Inside a thin aircraft boom sit two round plugs, each 16 mm thick, with their middles 205 mm apart and their cross-holes in line with bolts through the boom's wall. They are pushed in from one end by hand with wet glue on them, and each has a 10.2 mm hole parallel to the boom, 12.5 mm off its axis. Provide what keeps their distance and angle until they are in place. Once the glue has set it carries nothing, but it flies along, so mass counts; 50 a year.

Both plugs have an off-centre hole, so one straight member glued through the two sets their angle as well as their distance. It needs only to be round, stiff enough to push and light.

I take drawn 10 x 1 mm tube in 6061-T6, which leaves 0.1 mm for glue all round in the 10.2 mm holes. The length is 205 + 16 = 221 mm, so its ends come flush with the outer faces of the plugs. That gives the assembler a plain check of the spacing.

A solid rod would weigh about 47 g and the tube weighs 17 g. The only work is a square saw cut at each end.

CAD program (FreeCAD, mm):

```python
"""Plug link. Spaces and clocks a boom's two plugs, so that they go in as one"""

import FreeCAD as App
import Part
from FreeCAD import Vector

TUBE_WALL = 1
SPAR_Y = 115
BOOM = 44
BOOM_WALL = 1
BOOM_BOLTS = (SPAR_Y, 320)
BOOM_PLUG = (BOOM - 2 * BOOM_WALL - 0.1, 16)
PLUG_LINK = 10
PLUG_LINK_LENGTH = BOOM_BOLTS[1] - BOOM_BOLTS[0] + BOOM_PLUG[1]
d = PLUG_LINK
wall = TUBE_WALL
length = PLUG_LINK_LENGTH

start = Vector(-length / 2, 0, 0)
axis = Vector(1, 0, 0)
outer = Part.makeCylinder(d / 2, length, start, axis)
bore = Part.makeCylinder(d / 2 - wall, length, start, axis)
tube = outer.cut(bore)

result = tube
Part.show(result)
```
